- The payload's half of a quick release under a drone. It slides by hand into a rail and clicks in, either way round.
- Rail: T-slot 41 mm wide and 11 high over a 33 mm neck; the rail's underside is 9.5 mm below the slot's middle. Datum: the end stop, on the slot's centre line; the slot's mouth is at x 80.5.
- Latch: a sprung 6 mm pin from +y at x 62.5, slot mid-height. At rest its nose is 16.2 mm from the centre line; the shoe must push it back while entering.
- Payload: bolted on from below with four M4 on a 20 mm square, clear of the rail.
- Load: 80 N, or 235 N in a 3 g jolt.
- Dust and rain. 60 a year.

Sliding fit and latch position must be true to each other, so the shoe is milled from one block of 6061 and anodised.

The head is 40.6 x 10.8 mm, with 0.2 mm of play at each side and 0.1 mm above and below. It rests on the rail's lips by 3.8 mm a side, so 235 N presses with only about 0.5 MPa. A 32 mm wide neck reaches 11.5 mm below the head's middle, which keeps the payload 2 mm clear of the rail.

It is 76 mm long. The latch hole, 6.3 mm, lies 62.5 mm from the front on one side, and its twin lies opposite by half a turn, so either end can go first. All four corners have ramps 8.5 mm long and 4.3 mm deep. The latch nose reaches 4.1 mm into the shoe, so the ramp always catches it.

M4 threads on the 20 mm square run right through. Three windows save weight.

The model, in OpenSCAD:

```openscad
// Payload shoe. The payload's half of the quick release, which clicks in either way round; z = 0 is the middle of its head, and x = 0 the middle of its length, 38 mm from the end stop.

$fn = 96;
eps = 0.01;

LEAD_IN = 0.6;
LATCH_HOLE = 6.3;
RAMP = [8.5, 4.3];                   // length and depth of the ramps that push the latch pin back
SLOT_W = 41;
SLOT_H = 11;
SLOT_NECK = 33;
SLOT_PLAY = 0.2;
STOP_X = -39;
SHOE_L = 76;
SHOE_DROP = 6;
SHOE_HOLES = 20;
SHOE_LATCH_X = 27;
SHOE_X = STOP_X + 3.5 + SHOE_L / 2;  // STOP_X, SHOE_LATCH_X and this count from the rail's middle, where the stop's face is at -35.5

x = SHOE_L / 2;
y = SLOT_W / 2 - SLOT_PLAY;
head_z = SLOT_H / 2 - SLOT_PLAY / 2;
neck_h = SLOT_H / 2 + SHOE_DROP;
half = [[x - RAMP[0], -y], [x, RAMP[1] - y], [x, y - RAMP[1]], [x - RAMP[0], y]];

module outline() {
    polygon(concat(half, [for (p = half) -p]));
}

module head() {
    translate([0, 0, -head_z])
        hull() {
            linear_extrude(2 * head_z - LEAD_IN)
                outline();
            linear_extrude(2 * head_z)
                offset(delta = -LEAD_IN)
                    outline();
        }
}

module rounded_rectangle(size, r) {
    offset(r = r)
        square([size[0] - 2 * r, size[1] - 2 * r], center = true);
}

module openings() {
    for (a = [1, -1], b = [1, -1])
        translate([a * SHOE_HOLES / 2, b * SHOE_HOLES / 2])
            circle(d = 4);
    circle(r = 8);
    for (side = [1, -1])
        translate([side * 24.5, 0])
            rounded_rectangle([17, 20], 4.5);
}

module latch_hole() {
    translate([SHOE_LATCH_X - SHOE_X, 0, 0])
        rotate([-90, 0, 0]) {
            cylinder(h = y + eps, d = LATCH_HOLE);
            translate([0, 0, y - 0.3])
                cylinder(h = 0.3 + eps, r1 = LATCH_HOLE / 2, r2 = LATCH_HOLE / 2 + 0.3 + eps);
        }
}

difference() {
    union() {
        head();
        translate([-x, -(SLOT_NECK - 1) / 2, -neck_h])
            cube([SHOE_L, SLOT_NECK - 1, neck_h]);
    }
    linear_extrude(2 * (SLOT_H + SHOE_DROP), center = true)
        openings();
    for (turn = [0, 180])
        rotate([0, 0, turn])
            latch_hole();
}
```
